A transformer coil has its supply winding inside and its output winding outside, and the layer between them must stand 3 kV for one minute at up to 120 °C. The inner winding, with its end packing, presents a smooth surface of 91 x 116 mm with 17.5 mm corners, between bobbin flanges 148 mm apart; its copper stops 6 mm short of each flange. The output winding is wound on top under tension, every millimetre of build narrows the air gap to the next coil, and 1,800 coils are made a year.

This layer isolates output from supply, so it shouldn't depend on one sheet. It is four turns of 0.25 mm aramid paper, 1 mm in all. A pinhole or nick in one turn is covered by the other three, and the 3 kV test puts 3 kV/mm on the whole. Aramid keeps its strength at 120 °C and doesn't cut through under the wire wound on it.

The paper runs the full 148 mm from flange to flange. It therefore overhangs the inner copper by 6 mm at each end, and a discharge has to creep round its edge instead of straight across.

Winding it from a roll needs no tool and leaves no butt joint. It follows the surface below and comes out at 93 x 118 mm with 18.5 mm corners, still rounded enough for the output wire. A thicker barrier would only take air from the gap between coils.

The part in OpenSCAD (millimetres):

```openscad
// Barrier.

$fn = 96;

EYE_W = 68;  // outside of the tube
EYE_D = 89;
EYE_R = 6;
COIL_H = 148;
MAIN = 6;
TAPPED = 5.5;
BARRIER = 1;
PRIMARY = MAIN + TAPPED;
BULGE = 4;  // the tap leads rise side by side in the front of the tap winding
under = PRIMARY;
build = BARRIER;
height = COIL_H;

// Outline at a distance out from the tube, bulged to the front
module outline(out) {
    translate([0, -BULGE / 2])
        offset(r = EYE_R + out)
            square([EYE_W - 2 * EYE_R, EYE_D - 2 * EYE_R + BULGE], center = true);
}

linear_extrude(height = height, center = true)
    difference() {
        outline(under + build);
        outline(under);
    }
```
